This plate carries two clamped semiconductor stacks and passes up to 700 W from each into an earthed heat sink with a 124 × 60 mm footprint. Measured from the centre of its top face, the sink's M6 screws lie on 112 × 48 mm. The stacks stand at x = ±25 mm, each pressing down with 16 kN over a 38 mm circle, while four M5 screws in a 36 mm square round it enter 6 mm and pull up with 4 kN each. A plastic case stands on 5.7 mm feet that reach 1 mm below the top face at (35, −24.2), (0, −24.2), (0, 24.2) and (−35, 24.2), with an M3 screw through each entering 4.7 mm. The plate must lie flat on the sink once clamped, keep paste out of its threads and weigh under 0.75 kg. The yearly need is 20,000.

Heat decides the material: copper, half-hard so that it also holds threads. It is milled from drawn flat bar, lapped on top and nickel plated.

At 10 mm thick, bending under a stack is 8,000 N × (18 − 8.1) mm / 1,000 mm³, about 80 MPa. Stiffness goes with the cube of thickness, so 8 mm would bow almost twice as far. The clamps still bend the plate, so the underside is cut 0.07 mm hollow between the stacks and slopes out to the ends.

The M5 holes are blind, 9.1 mm deep with flat bottoms. At least 0.8 mm of copper stays below them and keeps the underside closed. The case feet get 6 mm sockets, 1 mm deep, with 0.15 mm play a side and an M3 thread below. The fixing holes are 6.5 mm with a 0.3 mm chamfer.

The model, in OpenSCAD:

```openscad
// Baseplate. As machined; each clamp bends the plate under its stack, and the underside is then flat.
// The origin is central in plan, with z = 0 at the ends of the underside; the top face is at z = 10.

$fn = 96;
eps = 0.01;

BASE_L = 124;
BASE_W = 60;
BASE_T = 10;
FIX_X = 112;
FIX_Y = 48;
FIX_D = 6.5;
FIX_CHAMFER = 0.3;
STACK_X = 25;  // one stack stands this far to each side of the centre
SCREW_PITCH = 36;
SCREW_D = 5;
TAP_DRILL = 4.2;  // blind, flat-bottomed, full thread to 6.7
TAP_DEPTH = 7.9;
DRILL_DEPTH = 9.1;
CAMBER = 0.07;  // the underside is cut hollow by as much as the clamps bend it back
CAMBER_R = 12000;
FOOT_X = 35;
FOOT_Y = 24.2;
SOCKET_D = 6;  // their seats in the base
SOCKET_DEPTH = 1;
CASE_SCREW_D = 3;
CASE_TAP_DRILL = 2.5;
CASE_TAP_DEPTH = 6.5;
CASE_DRILL_DEPTH = 7.5;
SCREWS = [for (x = [STACK_X, -STACK_X], i = [1, -1], j = [1, -1]) [x + i * SCREW_PITCH / 2, j * SCREW_PITCH / 2]];
FEET = [[FOOT_X, -FOOT_Y], [0, -FOOT_Y], [0, FOOT_Y], [-FOOT_X, FOOT_Y]];

end = BASE_L / 2;
slope = atan(CAMBER / (end - STACK_X));
arc_x = STACK_X - CAMBER_R * tan(slope / 2);  // where the arcs meet the flat middle
arc_steps = 8;

// Points of a camber arc, from angle a to angle b off the vertical, about a centre at x
function camber_arc(x, a, b) = [
    for (i = [0 : arc_steps])
        let (t = a + (b - a) * i / arc_steps)
        [x + CAMBER_R * sin(t), CAMBER - CAMBER_R * (1 - cos(t))]
];

module profile() {
    polygon(concat(
        [[-end, 0]],
        camber_arc(-arc_x, -slope, 0),
        camber_arc(arc_x, 0, slope),
        [[end, 0], [end, BASE_T], [-end, BASE_T]]
    ));
}

// Flat-bottomed hole, down from z = 0
module hole(d, depth) {
    translate([0, 0, -depth])
        cylinder(d = d, h = depth + eps);
}

difference() {
    rotate([90, 0, 0])
        linear_extrude(height = BASE_W, center = true)
            profile();

    translate([0, 0, BASE_T]) {
        for (x = [-FIX_X / 2, FIX_X / 2], y = [-FIX_Y / 2, FIX_Y / 2])
            translate([x, y, 0]) {
                hole(FIX_D, BASE_T + eps);
                translate([0, 0, -FIX_CHAMFER])
                    cylinder(r1 = FIX_D / 2, r2 = FIX_D / 2 + FIX_CHAMFER + eps, h = FIX_CHAMFER + eps);
            }
        for (p = SCREWS)
            translate(p) {
                hole(TAP_DRILL, DRILL_DEPTH);
                hole(SCREW_D, TAP_DEPTH);
            }
        for (p = FEET)
            translate(p) {
                hole(SOCKET_D, SOCKET_DEPTH);
                hole(CASE_TAP_DRILL, CASE_DRILL_DEPTH);
                hole(CASE_SCREW_D, CASE_TAP_DEPTH);
            }
    }
}
```
